An outer pole's crank must be driven by the breaker's main shaft, yet slide on from the shaft's end after the mechanism is assembled. Design the hub that joins them.

Distances are from the breaker's middle:
- The shaft is plain, 33.95 mm in diameter, up to 269 mm. From 285 to 373 mm it has involute splines, module 0.7, 46 teeth, 20° pressure angle, 33.6 mm over the tips. Its teeth are 0.04 mm thinner than half the pitch, which gives the splines their play.
- At 373 mm stands a ball bearing. Its inner ring is 38 mm across, and the hub may touch only that ring.
- Two crank plates centred at 285 and 315 mm and a lever centred at 200 mm, all 8 mm thick with 50.2 mm holes, become one piece with the hub.

Closed, the crank brings (4.0 + 1.9) kN x 85.5 mm = 500 Nm. The damper's blow on the lever brings 8,000 N x 80 mm = 640 Nm the other way. Expect 10,000 operations in a room with some condensation. Each breaker has two hubs; we build 600 a year.

A lever at 200 mm and a bearing at 373 mm call for one long sleeve. It is made from drawn S355 tube, which welds well and is already hollow, then turned and bored, and broached once the plates are welded on.

The hub is 183 mm long and 50 mm across. Its inner half is bored to 34 mm and runs on the plain shaft with 0.05 mm of play. This bore also passes over the 33.6 mm splines during assembly. It is honed after the plates are welded on, because the heat distorts it. The splines are broached after that, in a jig that sets the crank's angle to the teeth: both crank plates are welded right over them, and 0.04 mm of play leaves no room for distortion.

The outer 88 mm carry the splines. If all teeth share, the damper's blow presses them with 640,000 / (16.15 x 1.3 x 88 x 46) = 7.5 MPa. In the 8 mm wall, away from the screw hole, the same torque gives 640,000 / 19,300 mm³ = 33 MPa of shear.

The last 4 mm are turned down to 38 mm, so the end bears on the bearing's inner ring alone. An M8 set screw only holds the hub there; it carries no torque.

The model, in build123d:

```python
"""Crank hub. z = 0 is its inner end, 190 mm from the breaker's middle; z runs outward, to the bearing."""

import math
from build123d import *

def polar(centre, radius, angle):
    return (centre[0] + radius * math.cos(math.radians(angle)), centre[1] + radius * math.sin(math.radians(angle)))


def heading(a, b):
    return math.degrees(math.atan2(b[1] - a[1], b[0] - a[0]))


ZERO = (0, 0)
POLE_PITCH = 300
HUB_BORE = 34
HUB_D = 50
HUB_Y = 190
HUB_SCREW_Y = 240
SPLINE_MODULE = 0.7
SPLINE_TEETH = 46
SPLINE_BORE = 31
SPLINE_D = SPLINE_MODULE * (SPLINE_TEETH + 2)
SPLINE_Y = 285
PLATE, PLATE_Y = 6, 80
HANGER_Y = POLE_PITCH + PLATE_Y
END_BEARING = dict(bore=30, ring=38, outer=55, wide=13, seat=66)  # 6006
END_Y = HANGER_Y + PLATE - END_BEARING["wide"]
MODULE = 2
BACKLASH = 0.15


def radial(z, angle=0):
    """Sketch plane for a cross hole in a shaft along Z."""
    return Plane((0, 0, z), x_dir=(0, 0, 1), z_dir=(*polar(ZERO, 1, angle), 0))


def deflection(a, b, c):
    return (heading(b, c) - heading(a, b) + 180) % 360 - 180


def outline(corners, plane=Plane.XY):
    """A closed outline through corners (u, v) or (u, v, radius)."""
    ends = []
    for a, b, c in zip([corners[-1], *corners], corners, [*corners[1:], corners[0]]):
        radius, turn = (b[2] if len(b) > 2 else 0), deflection(a, b, c)
        back = radius * math.tan(math.radians(abs(turn) / 2))
        ends.append((polar(b, back, heading(b, a)), polar(b, back, heading(b, c)), -math.copysign(radius, turn)))
    with BuildSketch(plane) as sketch:
        with BuildLine():
            for (start, end, radius), following in zip(ends, [*ends[1:], ends[0]]):
                if radius:
                    RadiusArc(start, end, radius)
                if math.dist(end, following[0]) > 1e-6:
                    Line(end, following[0])
        make_face()
    return sketch.sketch


def circles(d, places=(ZERO,), plane=Plane.XY):
    with BuildSketch(plane) as sketch:
        with Locations(*places):
            Circle(d / 2)
    return sketch.sketch


def tooth_gaps(teeth, module=MODULE, backlash=BACKLASH):
    """The gaps between involute teeth of 20 degrees; the first tooth stands on +x."""
    pitch_r = module * teeth / 2
    base, mouth, root = pitch_r * math.cos(math.radians(20)), pitch_r + 1.25 * module, pitch_r - 1.25 * module

    def involute(r):
        pressure = math.acos(min(base / r, 1))
        return math.degrees(math.tan(pressure) - pressure)

    def flank(k, r, way):
        half = 90 / teeth - math.degrees(backlash / 2 / pitch_r) + involute(pitch_r) - involute(r)
        return polar(ZERO, r, k * 360 / teeth + way * half)

    foot = max(base, root)
    with BuildSketch() as gap:
        with BuildLine():
            for k, way in ((0, 1), (1, -1)):
                ThreePointArc(*(flank(k, r, way) for r in (foot, pitch_r, mouth)))
                if foot > root:
                    Line(flank(k, root, way), flank(k, foot, way))
            for r in (root, mouth):
                Line(flank(0, r, 1), flank(1, r, -1))
        make_face()
    with BuildSketch() as sketch:
        with PolarLocations(0, teeth):
            add(gap.sketch)
    return sketch.sketch


def cut(sketch, depth=None):
    """Cuts right through, or to a depth along the sketch's normal."""
    extrude(sketch, amount=depth or 2000, both=depth is None, mode=Mode.SUBTRACT)


def drill(d, places=(ZERO,), plane=Plane.XY, depth=None):
    cut(circles(d, places, plane), depth)


def hub_section():
    long, r, seat = END_Y - HUB_Y, HUB_D / 2, SPLINE_Y - HUB_Y
    nose, bore, pilot = END_BEARING["ring"] / 2, HUB_BORE / 2, SPLINE_BORE / 2
    return outline([(bore + 0.5, 0), (r - 0.5, 0), (r, 0.5), (r, long - 4), (nose, long - 4), (nose, long - 0.5), (nose - 0.5, long), (pilot, long),
                    (pilot, seat), (bore, seat + pilot - bore), (bore, 0.5)], Plane.XZ)


def hub_spline():
    gaps = tooth_gaps(SPLINE_TEETH, SPLINE_MODULE, 0)
    with BuildSketch() as sketch:
        Circle(SPLINE_D / 2 + 0.05)
        add(gaps, mode=Mode.SUBTRACT)
        Circle(SPLINE_BORE / 2)
    return sketch.sketch


spline = hub_spline()
with BuildPart() as part:
    revolve(hub_section())
    cut(spline)
    drill(8, [(HUB_SCREW_Y - HUB_Y, 0)], radial(0, 180), HUB_D)

result = part.part
```
